- Ten a year, for a bench-top robotic hand: holds the fixed ends of the thumb's air muscle and of its elastic return tube.
- Datum: x across from the hand's middle, y forward from the palm's back face, height above the deck.
- It mounts on the flat front of the wrist frame, at y = 6.5, which ends near x = 20 at the screws' height. M3 screws pass through at x = 4 and 14, height 46.
- The muscle's socket has an M6 stem along x, at y = 24.5, height 48.5. It pulls 44 N toward the thumb, in the -x direction.
- The return tube's anchor has an M3 thread 5 long, at y = 15.5 and the same height. Its shoulder seats at x = 60. It pulls under 2 N.
- Both must screw in from the thumb's side. The stem needs a lock nut on the far side.
- Keep between heights 42.5 and 56; the palm pad is above, and below is a screw head on the frame's front, at x = 18, which reaches height 41.9.

The pull acts 18 mm in front of the face that the arm is screwed to, so the arm is mainly a bent bar. I mill it from aluminium 6061-T6 as one L-shaped profile, 11 mm high: a flat wall along the wrist frame and a 5 mm thick post at x = 60 to 65. Both threads are cut straight into the post, at mid-height, and its outer face is free for the lock nut.

The wall is 3.5 mm thick where it lies on the frame. The moment there is 44 N x 16.25 mm = 715 N mm. The outer screw hole leaves 7.8 mm of the height, so the section modulus is 15.9 mm³ and the stress about 47 MPa with the direct pull. Beyond the frame the wall is about as thick and has no holes.

The inside corner at the post has a radius of 2.1 mm, which a 3 mm end mill can run round.

CAD program (CadQuery, mm):

```python
"""Thumb anchor arm. x and y run from the hand's datum; z = 0 is the arm's underside, 43 above the deck."""

import math
import cadquery as cq

M3 = 3
M6 = 6
CLEAR = {M3: 3.2}
BREAK = 0.3  # edge break and lead-in
INSIDE_R = 1.6  # inside corners, for a 3 mm end mill
PLATE = 4  # segments, links, palm and panels
FRAME_T = 6.5
ARM_SCREWS = [(4, 46), (14, 46)]
THUMB_Z = 46.5  # root pivot
ARM_T, ARM_Z, ARM_FROM, ARM_KNEE, ARM_WALL = 11, 43, 0, 28, 3.5
ARM_POST, ARM_POST_T, ARM_HEEL, ARM_END = 60, 5, 8, 30.5
ARM_LEVEL = THUMB_Z + PLATE / 2 - ARM_Z
THUMB_MUSCLE_Y, THUMB_CORD_Y = 24.5, 15.5


def corners(points):
    """The arcs (start, middle, end) that round off a polygon's corners (x, y, r)."""
    arcs = []
    for before, (x, y, r), after in zip([points[-1], *points], points, [*points[1:], points[0]]):
        corner = cq.Vector(x, y)
        a, b = ((cq.Vector(*p[:2]) - corner).normalized() for p in (before, after))
        half = a.getAngle(b) / 2
        reach = r / math.tan(half)
        middle = corner + (a + b).normalized() * (r / math.sin(half) - r)
        arcs.append([(p.x, p.y) for p in (corner + a * reach, middle, corner + b * reach)])
    return arcs


def belt(arcs):
    """The closed outline that joins the arcs with straight lines."""
    outline = cq.Workplane("XY").moveTo(*arcs[-1][2])
    for start, middle, end in arcs:
        outline = outline.lineTo(*start).threePointArc(middle, end)
    return outline.close()


# Reaches across the palm side to hold the thumb's muscle and return tube
wall, post = FRAME_T + ARM_WALL, ARM_POST + ARM_POST_T
arm = (
    belt(corners([(ARM_FROM, FRAME_T, 1), (ARM_KNEE, FRAME_T, 10), (post, ARM_HEEL, 5), (post, ARM_END, 1), (ARM_POST, ARM_END, 1),
                  (ARM_POST, wall + 1, INSIDE_R + 0.5), (ARM_KNEE, wall + 1, 10), (ARM_KNEE - 6, wall, 10), (ARM_FROM, wall, 1)]))
    .extrude(ARM_T)
    .faces("<Z or >Z").edges().chamfer(BREAK)
    .copyWorkplane(cq.Workplane("XZ", origin=(0, FRAME_T, -ARM_Z)))
    .pushPoints(ARM_SCREWS)
    .hole(CLEAR[M3])
)
for y, d in ((THUMB_MUSCLE_Y, M6), (THUMB_CORD_Y, M3)):
    arm = arm.copyWorkplane(cq.Workplane("YZ", origin=(post, y, ARM_LEVEL))).hole(d)

result = arm
```
